Design the corner upright of a bolted machine frame, 240 a year, for indoor use. Take its vertical inner edge and its lower end as datums: 30 mm wide rails butt against it on two planes at right angles, each 30 mm from that edge, with their inner faces in line with the edge and their upper faces at 385, 578, 650, 1,653 and 2,100 mm, and fitters must be able to shift each rail's M6 brackets up or down while squaring the frame. An outrigger's M6 bracket bolts on 30 mm outward, centred 15 mm from the edge toward the machine's middle, below 620 mm. A 20 mm foot plate closes the lower end, and the 16 mm stud of a levelling foot rises 15 mm through it into the post, 11 mm outward from the edge in both directions. The worst load is 1.5 kN downward, when someone leans on the machine's corner; the upper end lies open within reach of hands.

Rails that arrive on two planes and must shift in height call for continuous slots, so the post is a slotted 6063-T6 profile, sawn to 2,100 mm. Two 30 mm cells stand about the inner edge, one for each rail direction, with three slots each. A hollow quarter round of 30 mm radius joins them and gives the machine a smooth outer corner.

The hollow also takes the foot's stud, with at least 4 mm to spare around it. Load does not set the section: even 300 mm² of metal, less than it has, would see 1,500/300 = 5 MPa.

Each cell has a 6.8 mm core. At the lower end both are tapped M8, 20 mm deep, so the foot plate is pulled on from below without cross holes. The foot plate covers that end's edges. The upper end stays open, so its edges get a 0.3 mm chamfer. The post is anodised with the threads masked.

CAD program (FreeCAD, mm):

```python
"""Post. The foot plate covers the lower end; the upper one lies open.
The inner edge is the z axis; z = 0 lies at half the length, 1,050 above the lower end."""

import math
import FreeCAD as App
import Part
from FreeCAD import Vector

DEBURR = 0.3  # breaks the cut edges that a hand meets, on pieces too large to tumble
CELL, PROFILE_R, PROFILE_WALL, CORE_D, CORNER_VOID = 30, 2, 2, 6.8, 3.4
SLOT, LIP, CHAMBER, CHAMBER_DEPTH, SLOT_DEPTH = 8.2, 2.1, 16.5, 4.7, 9
TOP_Z = 2200
POST_Z = 100
SLAT_WALL = 1.5


def rounded(corners):
    """A face with these corners; a third number rounds a right-angled corner to that radius."""
    joints = []
    for i, (x, y, *radius) in enumerate(corners):
        p = Vector(x, y, 0)
        if radius:
            r = radius[0]
            u = (Vector(*corners[i - 1][:2], 0) - p).normalize()
            v = (Vector(*corners[(i + 1) % len(corners)][:2], 0) - p).normalize()
            joints.append((p + u * r, p + (u + v) * (r * (1 - math.sqrt(0.5))), p + v * r))
        else:
            joints.append((p,))
    edges = []
    for i, joint in enumerate(joints):
        edges.append(Part.LineSegment(joints[i - 1][-1], joint[0]).toShape())
        if len(joint) == 3:
            edges.append(Part.Arc(*joint).toShape())
    return Part.Face(Part.Wire(edges))


def extruded(corners, voids, cores, length):
    along = Vector(0, 0, length)
    hollows = [rounded(void).extrude(along) for void in voids]
    hollows += [Part.makeCylinder(CORE_D / 2, length, Vector(*core, 0)) for core in cores]
    return rounded(corners).extrude(along).cut(hollows).translated(Vector(0, 0, -length / 2))


def box(x0, y0, x1, y1):
    return [(x0, y0), (x1, y0), (x1, y1), (x0, y1)]


def both_halves(right):
    return right + [(-c[0], *c[1:]) for c in reversed(right)]


def on_face(points, centre, angle):
    """Points (along, depth) on the face of a profile cell that looks toward the angle."""
    c, s = round(math.cos(math.radians(angle))), round(math.sin(math.radians(angle)))
    return [(centre[0] + (CELL / 2 - v) * c - u * s, centre[1] + (CELL / 2 - v) * s + u * c) for u, v in points]


SLOT_FLOOR = CHAMBER / 2 - (SLOT_DEPTH - CHAMBER_DEPTH)
T_SLOT = both_halves([(-SLOT / 2, 0), (-SLOT / 2, LIP), (-CHAMBER / 2, LIP), (-CHAMBER / 2, CHAMBER_DEPTH), (-SLOT_FLOOR, SLOT_DEPTH)])
HOLLOW = both_halves([(PROFILE_WALL - CELL / 2, CHAMBER_DEPTH), (-CHAMBER / 2, CHAMBER_DEPTH), (-SLOT_FLOOR, SLOT_DEPTH)])
POST_CORES = ((CELL / 2, -CELL / 2), (-CELL / 2, CELL / 2))


def corner_void(x, y, sx, sy):
    near, far = SLAT_WALL, SLAT_WALL + CORNER_VOID
    return box(x - sx * far, y - sy * far, x - sx * near, y - sy * near)


def post_section():
    """Two slotted arms about the inner corner, joined by a hollow quarter round."""
    a, b = POST_CORES
    inside = CELL - PROFILE_WALL
    corners = [(-CELL, -CELL, CELL), *on_face(T_SLOT, a, 270), (CELL, -CELL, PROFILE_R), *on_face(T_SLOT, a, 0), (CELL, 0, PROFILE_R), *on_face(T_SLOT, a, 90),
               (0, 0), *on_face(T_SLOT, b, 0), (0, CELL, PROFILE_R), *on_face(T_SLOT, b, 90), (-CELL, CELL, PROFILE_R), *on_face(T_SLOT, b, 180)]
    quarter = [*on_face(HOLLOW, a, 180), (-inside, -inside, inside), *on_face(HOLLOW, b, 270), (-PROFILE_WALL, -PROFILE_WALL)]
    return corners, [quarter, corner_void(CELL, -CELL, 1, -1), corner_void(CELL, 0, 1, 1), corner_void(0, CELL, 1, 1), corner_void(-CELL, CELL, -1, 1)], POST_CORES


POST_L = TOP_Z - POST_Z
# M8 threads, 20 deep, in the cores at the lower end
POST_HOLES = [Part.makeCylinder(8 / 2, 20, Vector(*c, -POST_L / 2)) for c in POST_CORES]

bar = extruded(*post_section(), POST_L)
open_end = [e for e in bar.Edges if e.CenterOfMass.z > POST_L / 2 - 0.01]
bar = bar.makeChamfer(DEBURR, open_end)

result = bar.cut(POST_HOLES)
Part.show(result)
```
